Low-pressure oil lifts this piston, which pushes the rod that opens a brake. Z starts at its underside.

- Cylinder: grey iron, honed to 120 mm. With the piston home, the rim is at Z 93. Stroke 60 mm.
- Pressure: 0.91 bar below, 1,030 N in all, in oil up to 80 °C.
- The brake's spring must always be able to push it home, so it may leak a little but never stick.
- Rod: 16 mm end below a 20 mm shoulder at Z 34. A support ring and circlip hold the piston from 9.2 mm below the shoulder. Rod and cylinder may be 0.2 mm out of line.
- Home: rests on fixed vanes outside radius 57.
- Out: a fixed ring, 29 to 33 mm across, stops it at Z 34.
- With the piston home, a shaft end and nut, 19 mm across, reach Z 5.
- 1,500 a year.

Never sticking matters more than leaking, so there is no seal. The skirt runs with 0.25 mm of play. Over 60 K an aluminium piston gains 0.08 mm on the iron, which leaves 0.17. Two grooves round the skirt act as a labyrinth.

A356, gravity die cast, gives a light shell: a 5 mm floor, a thin skirt and six ribs to the hub. The skirt is 28 mm high, so at full stroke it ends at Z 88, still 5 mm inside the rim.

The bore is 16.5 mm on the 16 mm rod, and the 9 mm hub has 0.2 mm of end play. The piston can shift sideways and centre itself. The rod's shoulder bears on about 71 mm², or 14 MPa.

The hub rises to Z 34 to meet the upper stop, and a pocket beneath clears the shaft and nut. Skirt and hub face are turned in one chucking.

CAD program (CadQuery, mm):

```python
"""Piston."""

import cadquery as cq

STOCK = 1.5  # machining allowance
ROOT_R = 1.5
LEAD_IN = 0.5
CYLINDER_BORE = 120
PISTON_PLAY = 0.25
SKIRT_H = 28
PISTON_WALL = 5
PISTON_BORE = 16.5
PISTON_H, PISTON_HUB_D, PISTON_POCKET_D, PISTON_HUB_T, PISTON_RIBS = 34, 46, 34, 9, 6
SEAL_GROOVES, SEAL_GROOVE_W, SEAL_GROOVE_DEPTH, TOP_LAND = (8, 18), 2, 1, 0.3  # labyrinth; the first land stands back
PISTON_SEAT_D = 30


def half_section(*points):
    """A polygon of (radius, z) to be revolved about Z."""
    return cq.Workplane("XZ").polyline(points).close()


def roots(edge):
    """The edges where the ribs meet the floor, the hub and the skirt."""
    z = edge.Center().z
    if abs(z - (PISTON_WALL - 1 + SKIRT_H / 2)) < 1e-3:  # rib tops: only the short ends
        return edge.Length() < PISTON_WALL
    if abs(z - PISTON_WALL) < 1e-3:  # floor: only the straight sides of the ribs
        return edge.geomType() != "CIRCLE"
    return edge.geomType() not in ("LINE", "CIRCLE")


def piston_casting():
    outer_r, inner_r, hub_r, pocket_r = CYLINDER_BORE / 2 + STOCK, CYLINDER_BORE / 2 - PISTON_WALL, PISTON_HUB_D / 2, PISTON_POCKET_D / 2
    roof = PISTON_H - PISTON_HUB_T - STOCK
    body = half_section(
        (0, roof), (pocket_r - 2.2, roof), (pocket_r - 0.7, roof - 1.5), (pocket_r, 1), (pocket_r + 2, -1), (outer_r + 0.7, -1),
        (outer_r, SKIRT_H + STOCK), (inner_r, SKIRT_H + STOCK), (inner_r - 0.7, PISTON_WALL + 3), (inner_r - 3.7, PISTON_WALL),
        (hub_r + 3.7, PISTON_WALL), (hub_r + 0.7, PISTON_WALL + 3), (hub_r, PISTON_H + STOCK), (0, PISTON_H + STOCK),
    ).revolve(360, (0, 0, 0), (0, 1, 0))
    rib_l = inner_r + 4 - hub_r
    ribs = (
        cq.Workplane("XY", origin=(0, 0, PISTON_WALL - 1))
        .polarArray(hub_r - 2 + rib_l / 2, 0, 360, PISTON_RIBS)
        .rect(rib_l, PISTON_WALL - 0.5)
        .extrude(SKIRT_H / 2, taper=2)
    )
    return body.union(ribs).edges().filter(roots).fillet(ROOT_R)


skirt_r, pilot_r, roof, seat_r = (CYLINDER_BORE - PISTON_PLAY) / 2, PISTON_BORE / 2, PISTON_H - PISTON_HUB_T, PISTON_SEAT_D / 2
land_r = skirt_r - TOP_LAND
turned = half_section(
    (seat_r, 0), (land_r - LEAD_IN, 0), (land_r, LEAD_IN), (land_r, SEAL_GROOVES[0]), (skirt_r, SEAL_GROOVES[0]), (skirt_r, SKIRT_H),
    (PISTON_HUB_D, SKIRT_H), (PISTON_HUB_D, PISTON_H),
    (pilot_r + LEAD_IN, PISTON_H), (pilot_r, PISTON_H - LEAD_IN), (pilot_r, roof), (seat_r, roof),
).revolve(360, (0, 0, 0), (0, 1, 0))
grooves = (
    cq.Workplane("XZ")
    .pushPoints([(skirt_r, z + SEAL_GROOVE_W / 2) for z in SEAL_GROOVES])
    .rect(2 * SEAL_GROOVE_DEPTH, SEAL_GROOVE_W)
    .revolve(360, (0, 0, 0), (0, 1, 0))
)

result = piston_casting().intersect(turned).cut(grooves)
```
